A reduction wheel for a micro servo. It takes the drive from a small pinion and passes it to another that stands in its centre. Heights are from the top of the wheel below.

- Driving pinion: 9 teeth, module 0.3, 20°, profile shift +0.5, axis 5.7 mm away, teeth from 0 to 1.75 mm.
- Pinion in its centre: steel, with a serrated stub of eight lands, 2.43 mm across, entering from above.
- Next wheel above starts at 1.8 mm; keep clear of both neighbours.
- Landing knock: 0.075 N·m, or 17 N at the teeth, without stripping or slipping. Normal speed up to 390 rpm, greased.
- 200,000 a year.

The pair needs 38 teeth at 5.7 mm centres, so this wheel has 29, with a shift of −0.5 to match the pinion.

Of the 1.8 mm between the neighbours I use 1.2 mm and leave 0.3 mm on each side. With a form factor of about 0.25, the knock stresses the roots to 17 / (1.2 × 0.3 × 0.25) = 190 MPa. Free-cutting brass yields near 300 MPa, so it holds; a 0.8 mm face would reach about 285 MPa and leave almost nothing.

Brass also suits the joint. The hole is 2.40 mm, 0.03 mm under the stub, and the steel lands cut their own seats in it, so the torque doesn't rest on friction alone. A 0.1 mm chamfer at the upper end leads the stub in.

The wheel stays a plain disc. It is turned and reamed on the bar, then hobbed, so the teeth run true to the hole.

The model, in CadQuery:

```python
"""Wheel C. z = 0 is its underside, 0.3 mm above the top of the wheel below."""

import math
import cadquery as cq

MODULE, PRESSURE_ANGLE = 0.3, 20  # the finest hob, so the first stages are as coarse as the last
STAGES = [(7, 31, 0.55), (8, 30, 0.5), (9, 29, 0.5), (8, 30, 0.5)]
WHEEL_THINNER = 0.04
FACES = (0.8, 0.8, 1.2, 2.4)
STUB_BREAK = 0.1


def teeth(count, shift, thinner, addendum=1):
    """Involute teeth with rounded roots, the first on +x."""
    alpha, pitch = math.radians(PRESSURE_ANGLE), MODULE * count / 2
    base, tip, root = pitch * math.cos(alpha), pitch + MODULE * (shift + addendum), pitch + MODULE * (shift - 1.25)
    foot = max(base, root + 0.4 * MODULE)

    def polar(r, angle):
        return r * math.cos(angle), r * math.sin(angle)

    def flank(r, side, turn=0):
        roll = math.acos(min(1, base / r))
        half = (math.pi / 2 + 2 * shift * math.tan(alpha)) / count - thinner / 2 / pitch + math.tan(alpha) - alpha - math.tan(roll) + roll
        return polar(r, side * half + turn)

    step, radii = 2 * math.pi / count, [foot + (tip - foot) * (k / 4) ** 1.5 for k in range(5)]
    outline = cq.Workplane("XY").moveTo(*flank(foot, -1))
    for k in range(count):
        turn = k * step
        outline = (
            outline.spline([flank(r, -1, turn) for r in radii[1:]], includeCurrent=True)
            .threePointArc(polar(tip, turn), flank(tip, 1, turn))
            .spline([flank(r, 1, turn) for r in radii[-2::-1]], includeCurrent=True)
            .threePointArc(polar(root, turn + step / 2), flank(foot, -1, turn + step))
        )
    return outline.close()


def wheel(stage):
    _, count, shift = STAGES[stage]
    return teeth(count, -shift, WHEEL_THINNER)


GEAR_STAGES = {"A": 0, "B": 1, "C": 2}
WHEEL_BORES = {name: MODULE * STAGES[stage + 1][0] for name, stage in GEAR_STAGES.items()}  # the pinion's pitch circle
name = "C"

stage, bore = GEAR_STAGES[name], WHEEL_BORES[name]
result = (
    wheel(stage)
    .extrude(FACES[stage])
    .faces(">Z")
    .workplane(origin=(0, 0, 0))
    .cskHole(bore, bore + 2 * STUB_BREAK, 90)
)
```
